Design the bar that presses ribbon connectors shut. It hangs under a ram block and moves 30 mm; 500 a year.

Datum: the rod axis, x forward, heights from the connector's bed. At the bottom of the stroke the block's underside is at 37.5, and the bar's face must then be at 10. Two M6 screws come down at x ±25.5 and reach 9.5 into the bar. Connectors lie along x, up to 28.5 each way from the axis, and take up to 2,493 N; the face must stay flat and parallel to its seat.

The rod can turn, so the bar must also hold the ram straight. For this, two steel guides form a slot 14 wide, between x -50 (the column's face) and x -40, the last 1 chamfered, from height 15.5 to 86.5. A guard leaves 21.5 to each side and 63 in front.

The heights leave 27.5 for the bar. Its body is 24 wide and runs from x -37.5 to 46.5, so it covers the longest connector with at least 9 beyond each end.

To stop the ram turning, a tongue 13.9 wide reaches back to x -49.5, just short of the column. It has 0.1 of play in the slot, and at the bottom of the stroke 22 of its height is still between the guides. The roots have a 3.5 radius, which a 6 mm cutter can mill; they begin at x -41, where the guides' chamfer begins. A like tongue projects in front.

I mill it from C45, because that steel can be hardened where it works. Induction hardens only the pressing face and leaves the M6 threads at the top soft; they are 12 deep. The face is then ground parallel to the seat, and the bar is chromed.

The model, in OpenSCAD:

```openscad
// Press bar. Its rear tongue runs between the guides and keeps the ram from turning; the rod alone gives the ram its line.
// The origin is where the rod axis meets the pressing face, 10 over the connector's bed at the bottom of the stroke.

$fn = 96;

PITCH = 1;  // M6, ISO 261 coarse
DRILL_POINT = 118;
TAP_RUN_OUT = 3;
EDGE = 0.5;  // edge break
RAM_W = 24;
RAM_SHOULDER = -37.5;
RAM_CHAMFER = 1;
WAY_W = 14;
WAY_PLAY = 0.1;
TONGUE_L = 12;
TONGUE_R = 3.5;  // root radius for a 6 mm cutter
BAR_H = 27.5;
BAR_SHOULDER = 46.5;
BAR_SCREW_X = 25.5;
BAR_TAP = 12;

BAR_L = BAR_SHOULDER - RAM_SHOULDER;
TONGUE_W = WAY_W - WAY_PLAY;
eps = 0.01;

// A tapped hole down from z = 0 that ends in the point of its deeper pilot hole.
module tap(d, depth) {
    pilot = d - PITCH;
    end = -depth - TAP_RUN_OUT * PITCH;
    point = pilot / 2 / tan(DRILL_POINT / 2);
    rotate_extrude()
        polygon([
            [0, eps], [d / 2, eps], [d / 2, -depth],
            [pilot / 2, -depth], [pilot / 2, end], [0, end - point]
        ]);
}

// A bar of a convex plan, with its top and bottom edges broken.
module broken_bar() {
    hull() {
        linear_extrude(BAR_H) offset(delta = -EDGE) children();
        translate([0, 0, EDGE]) linear_extrude(BAR_H - 2 * EDGE) children();
    }
}

module tongue_plan() {
    x = BAR_L / 2 + TONGUE_L;
    y = TONGUE_W / 2;
    c = RAM_CHAMFER;
    polygon([
        [x, c - y], [x, y - c], [x - c, y], [c - x, y],
        [-x, y - c], [-x, c - y], [c - x, -y], [x - c, -y]
    ]);
}

// The fillet between a shoulder and the tongue, with the corner at the origin.
module root() {
    difference() {
        translate([-2 * EDGE, -2 * EDGE, 0])
            cube([TONGUE_R + 2 * EDGE, TONGUE_R + 2 * EDGE, BAR_H]);
        translate([TONGUE_R, TONGUE_R, 0])
            rotate_extrude()
                polygon([
                    [0, -eps], [TONGUE_R + EDGE + eps, -eps],
                    [TONGUE_R, EDGE], [TONGUE_R, BAR_H - EDGE],
                    [TONGUE_R + EDGE + eps, BAR_H + eps], [0, BAR_H + eps]
                ]);
    }
}

difference() {
    translate([(RAM_SHOULDER + BAR_SHOULDER) / 2, 0, 0]) {
        broken_bar() square([BAR_L, RAM_W], center = true);
        broken_bar() tongue_plan();
        for (i = [0, 1], j = [0, 1])
            mirror([i, 0, 0]) mirror([0, j, 0])
                translate([BAR_L / 2, TONGUE_W / 2, 0]) root();
    }
    for (i = [-1, 1])
        translate([i * BAR_SCREW_X, 0, BAR_H]) tap(6, BAR_TAP);
}
```
